Four latches hold a pool robot's two shells together. The owner opens them by hand, at about 20 N, to empty it.

The datum is the latch's pin, 2.5 mm in diameter and 34 mm long, on the upper shell. "Out" is away from the robot. Two lugs, 4 mm thick, hold the pin 11.8 mm either side of the middle, in a pocket 35.4 mm wide. The pocket's back wall is 3.7 mm inside the pin; its floor, which reaches 4.1 mm out, lies 5.5 mm or more below the pin. The lower shell has a ledge from 2.2 to 4.3 mm out. Its foot is an arc of 29.2 mm radius about the pin, and its inner edge is ramped up by 0.8 mm. The recess behind the ledge ends 2 mm inside the pin.

A springy leaf, 6 mm wide, stands 3.2 mm out and ends 2.95 mm above the pin. The opened latch, at 60°, should rest on it.

Lifting the full robot can put 45 N on one latch, straight down. Chlorinated water, many openings, 200,000 a year.

The latch has to be stiff as a hook and springy as a catch, many times over, in water. Acetal does both in one moulding, so no metal spring is needed.

A 2.3 mm shell, 33.4 mm wide, runs from 5 mm above the pin to 32 mm below it. Its foot turns in under the ledge. The bearing surface is a flat, square to a line from the pin, with both its edges 29.3 mm from the pin. So the 45 N pull passes within 1 mm of the pivot and turns the latch by 45 N mm at most; opening it takes about 20 x 32 = 640 N mm.

A finger is cut free in the hook, 13 mm long and about 2.2 mm thick, with a nib that stands 0.8 mm up behind the ledge. Pulling the foot cams it down. The strain is about 1.5 x 2.2 x 0.8 / 11.5² = 2%, which acetal takes repeatedly.

Two 2.4 mm ears outside the lugs carry the 2.7 mm pin holes and centre the latch. Above the pin the face presses the leaf back on opening and then rests on its tip.

The model, in build123d:

```python
"""Latch. Swings on the x axis; its face is toward -y and its hook reaches under the lower shell's ledge, to the back of the recess."""

import math
from build123d import *

DRAFT = 1
LATCH_W = 33.4
LATCH_T = 2.3
EAR_R = 3.3
EAR_T = 2.4
LATCH_PIN_D = 2.5
LATCH_FACE = [(-5.9, 5), (-7.5, -9), (-9.5, -20.5), (-7, -32)]  # top, crease, belly and foot, from the pivot
FINGER_BACK = 2
LEDGE_OUT = 4.3
CATCH_R = 29.2
DETENT, DETENT_L, DETENT_Y0, DETENT_Y1, NIB_L = 0.8, 13, -2.45, 1.4, 3  # the finger that keeps a latch shut, against a pull of about 20 N


def drafted(sketch, z0, z1, angle=DRAFT):
    """A sketch set at z0 and extruded to z1, where it is smaller by its draft."""
    with BuildPart() as part:
        extrude(Pos(0, 0, z0) * sketch, amount=abs(z1 - z0), dir=(0, 0, z1 - z0))
        if angle:
            sides = part.faces().filter_by(lambda f: abs(f.normal_at().Z) < 0.5)
            draft(sides, Plane((0, 0, z0), z_dir=(0, 0, z1 - z0)), angle)
    return part.part


def block(w, l, z0, z1, at=(0, 0), r=0, draft=DRAFT):
    """A drafted block, w x l at z0 and smaller toward z1."""
    with BuildSketch() as plan:
        with Locations(at):
            RectangleRounded(w, l, r) if r else Rectangle(w, l)
    return drafted(plan.sketch, z0, z1, draft)


def across(outline, x0, x1):
    """A polygon in y and z, drawn along x."""
    with BuildPart() as part:
        with BuildSketch(Plane.YZ.offset(x0)):
            Polygon(*outline, align=None)
        extrude(amount=x1 - x0, dir=(1, 0, 0))
    return part.part


def detent_slot(z0):
    """Frees the sprung finger in the middle of a latch's hook."""
    half, end, near, far = DETENT_L / 2, DETENT_L / 2 + 1.4, -LEDGE_OUT - 1.6, FINGER_BACK + 1
    with BuildSketch() as plan:
        Polygon((-half, DETENT_Y0), (-half, near), (end, near), (end, far), (-half, far), (-half, DETENT_Y1), (half, DETENT_Y1), (half, DETENT_Y0), align=None)
    return drafted(plan.sketch, z0, DETENT + 0.1 - CATCH_R, 0)


top, crease, belly, foot = LATCH_FACE
inner = lambda p: (p[0] + LATCH_T, p[1])
on_catch = lambda y: (y, -math.sqrt((CATCH_R + 0.1) ** 2 - y**2))
ear_x, nib = LATCH_W / 2 - EAR_T, DETENT + 0.1 - CATCH_R
with BuildPart() as latch:
    with BuildSketch(Plane.YZ):
        with BuildLine():
            Line(top, crease)
            ThreePointArc(crease, belly, foot)
            Polyline(foot, (FINGER_BACK, foot[1] + 0.4), (FINGER_BACK, -CATCH_R - 0.6), on_catch(-2), on_catch(-5.8))
            ThreePointArc(on_catch(-5.8), inner(belly), inner(crease))
            Polyline(inner(crease), inner(top), top)
        make_face()
    extrude(amount=LATCH_W / 2 + 1, both=True)
    with BuildSketch(Plane.YZ.offset(ear_x)):
        Circle(EAR_R)
        Polygon((-5, 4.2), (-6, -5.2), (-3.8, -5), (0.6, -3.2), (0.6, 3.2), align=None)
    ear = extrude(amount=EAR_T + 1, dir=(1, 0, 0))
    mirror(ear, about=Plane.YZ)
    add(Plane.XZ * block(LATCH_W, 90, 10, -5, draft=0.6), mode=Mode.INTERSECT)
    Cylinder(LATCH_PIN_D / 2 + 0.1, LATCH_W + 2, rotation=(0, 90, 0), mode=Mode.SUBTRACT)
    add(detent_slot(foot[1] - 1), mode=Mode.SUBTRACT)
    add(across([(DETENT_Y0, -CATCH_R - 1), (0.6, -CATCH_R - 1), (0.6, -CATCH_R - 0.5), (-1.6, nib - 0.06), (DETENT_Y0, nib)], DETENT_L / 2 - NIB_L, DETENT_L / 2))

result = latch.part
```
